Hydraulic valves and their circuit board work under oil on an underwater vehicle. This cover keeps the oil in and the sea out, to 1000 m. Heights are from the manifold's top face.

- Manifold: 200 × 136 mm, corners 8 mm, with M5 threads at x −86, 12.5 and 86, y ±61. A 1.5 mm rubber gasket lies on it, squeezed to 1.2 mm.
- Contents reach x ±83 and y ±52.5; wires reach 63 mm up.
- The screws under the deck above leave 88 mm.
- Oil pressure is 0.5 bar over the sea.
- An M12 connector with a 12 mm stem faces aft. An M10 × 1 oil fitting faces ahead, and an M10 × 1 plug lets air out. All seal on flat faces.
- A zinc anode, 40 mm across, on an M5 screw.
- Ten a year.

A folded box would be lighter, but thin sheet holds no M12 thread. The cover is milled from a 6061-T6 block, with walls 14 mm thick. That takes the connector's 12 mm stem and lets the M5 screws run down inside the wall, with 3.7 mm of metal on either side of their 6.6 mm holes. The opening is 172 × 108 mm, which clears the contents by 1.5 mm at the tightest.

At 68 mm high it gives 64 mm inside, gasket included. The roof is 5 mm thick. At 0.5 bar its clamped edge sees about 0.47 × 0.05 × (108 / 5)² = 11 MPa.

Connector and air plug are in the aft wall, the oil fitting in the front one, and the anode's blind thread in an end.

The air plug sits high in its wall, but its hole ends 3 mm below the roof. About 55 ml of air stays there unless the cover is tipped while filling.

CAD program (CadQuery, mm):

```python
"""Valve cover. z = 0 is its lower face, on the squeezed gasket, 1.2 mm above the manifold's top face."""

import math
import cadquery as cq

X, Y, Z = cq.Vector(1, 0, 0), cq.Vector(0, 1, 0), cq.Vector(0, 0, 1)
SIDES = (1, -1)  # aft, ahead
PITCH = {3: 0.5, 4: 0.7, 5: 0.8, 6: 1, 8: 1.25, 10: 1.5, 12: 1.75, 20: 2.5}
CLEAR = {3: 3.4, 4: 4.5, 5: 5.5, 6: 6.6, 8: 9, 10: 11, 12: 13}
PORT = 12
HOSE_PORT = 10
VALVE_ANODE = (30, 40)
MANIFOLD = (200, 136, 32)
VALVE_PITCH = 25
VALVE_COVER_H = 68
VALVE_COVER_WALL = 14
VALVE_PLUG, VALVE_BLEED, VALVE_OIL = (-40, 48), (40, 55), (60, 40)  # in the cover: x and height; two aft, the last ahead


def holes(body, points, out, d, depth):
    """Holes from the face at points, against out."""
    for p in points:
        body = body.cut(cq.Workplane(cq.Plane(origin=p, normal=out)).circle(d / 2).extrude(-depth))
    return body


def tapped(body, points, out, m, reach):
    """Blind threads for screws that reach so far in."""
    return holes(body, points, out, m, math.ceil(reach + 3.5 * PITCH[m]))


VALVE_COVER_SCREWS = [(x, s * (MANIFOLD[1] - VALVE_COVER_WALL) / 2) for x in (-86, VALVE_PITCH / 2, 86) for s in SIDES]

cavity = (
    cq.Workplane("XY")
    .rect(MANIFOLD[0] - 2 * VALVE_COVER_WALL, MANIFOLD[1] - 2 * VALVE_COVER_WALL)
    .extrude(VALVE_COVER_H - 5)
    .edges("|Z")
    .fillet(9)
)
cover = (
    cq.Workplane("XY")
    .rect(*MANIFOLD[:2])
    .extrude(VALVE_COVER_H)
    .edges("|Z")
    .fillet(8)
    .cut(cavity)
)
cover = holes(cover, [(*p, VALVE_COVER_H) for p in VALVE_COVER_SCREWS], Z, CLEAR[6], VALVE_COVER_H)
for (x, z), side, d in ((VALVE_PLUG, 1, PORT), (VALVE_BLEED, 1, HOSE_PORT), (VALVE_OIL, -1, HOSE_PORT)):
    cover = holes(cover, [(x, side * MANIFOLD[1] / 2, z)], Y * side, d, VALVE_COVER_WALL)
cover = tapped(cover, [(MANIFOLD[0] / 2, *VALVE_ANODE)], X, 5, 8)

result = cover
```
